A drone's battery stands on this part, inside a cage. Origin at the middle, y to the rear.

The pack is 120 x 188 x 90 mm, 4.1 kg, on 3 mm foam; at full thrust it presses with up to 106 N. Two straps, 20 x 1.5 mm, go round it at y = 27 and -27 and must pass close to its flanks. It slides out to the rear, and a gloved hand has to get hold of its lower edge.

Below run two rails, 18 mm wide, at y = 54 and -54, with M3 screws coming up at x = 66 and -66. Four 14 mm square posts stand at (±68, ±94), each with an M4 thread. The rear door drops in by two tabs, 14 x 1.5 mm, at x = ±35, y = 98. Keep it light. 100 a year.

Everything here is holes and outline, so a flat laser-cut sheet does it without a tool. I take 2 mm 6061-T6, 150 x 202 mm, which just covers the posts; their corners set the 9 mm radius.

The rails carry the sheet near its quarter points, so its middle can be opened. Six windows save 32 g and leave bars of 10 mm or more between them. None lies over a rail.

The M3 screws end in clinch nuts, in 4.2 mm holes. At x = 66 they stand beside the pack, not under it. Strap slots are 5 x 22 mm, centred 0.75 mm outside the pack's flanks, so the straps pull straight down. Door slots are 14.6 x 2 mm.

At the rear edge a notch 40 mm wide and 32 deep reaches 25 mm under the pack, enough for fingers to lift and draw it.

The part in build123d (millimetres):

```python
"""Cage floor."""

from build123d import *

CLEAR = {2.2: 2.5, 2.5: 2.9, 3: 3.4, 4: 4.5, 5: 5.3}  # clearance holes by screw size
CLINCH_D = 4.2  # hole for M3 clinch nuts and standoffs
STRUT_Y = 54
CAGE_W = 150
CAGE_L = 202
CAGE_PLATE_T = 2
CAGE_PANEL_T = 1.5
POST = 14
POST_R = 9
POST_GROOVE_AT = 4
POST_X, POST_Y = (CAGE_W - POST) / 2, (CAGE_L - POST) / 2
RAIL_FLOOR_X = 66
FINGER_NOTCH = (40, 32)
DOOR_TAB = 14
DOOR_TAB_X = 35
BATTERY = (120, 188, 90)
STRAP_W = 20
STRAP_T = 1.5
STRAP_Y = 27
CUT = Mode.SUBTRACT


def corners(w, h):
    return [(sx * w / 2, sy * h / 2) for sx, sy in ((1, 1), (-1, 1), (-1, -1), (1, -1))]


DOOR_Y = POST_Y + POST_GROOVE_AT + CAGE_PANEL_T / 2

with BuildPart() as floor:
    with BuildSketch():
        RectangleRounded(CAGE_W, CAGE_L, POST_R)
        with Locations(*corners(2 * POST_X, 2 * POST_Y)):
            Circle(CLEAR[4] / 2, mode=CUT)
        with Locations(*corners(2 * RAIL_FLOOR_X, 2 * STRUT_Y)):  # clinch nuts, beside the pack
            Circle(CLINCH_D / 2, mode=CUT)
        with Locations(*corners(BATTERY[0] + STRAP_T, 2 * STRAP_Y)):
            RectangleRounded(5, STRAP_W + 2, 1.5, mode=CUT)
        with Locations((0, DOOR_Y - CAGE_PANEL_T / 2)), GridLocations(2 * DOOR_TAB_X, 0, 2, 1):
            Rectangle(DOOR_TAB + 0.6, CAGE_PANEL_T + 0.5, mode=CUT)
        with GridLocations(46, 2 * STRAP_Y - 10, 2, 2):  # lightening windows
            RectangleRounded(36, 34, 6, mode=CUT)
        with Locations((0, -78)), GridLocations(46, 0, 2, 1):
            RectangleRounded(36, 18, 6, mode=CUT)
        with Locations((0, CAGE_L / 2)):  # fingers reach under the pack
            RectangleRounded(FINGER_NOTCH[0], 2 * FINGER_NOTCH[1], 12, mode=CUT)
    extrude(amount=CAGE_PLATE_T)

result = floor.part
```
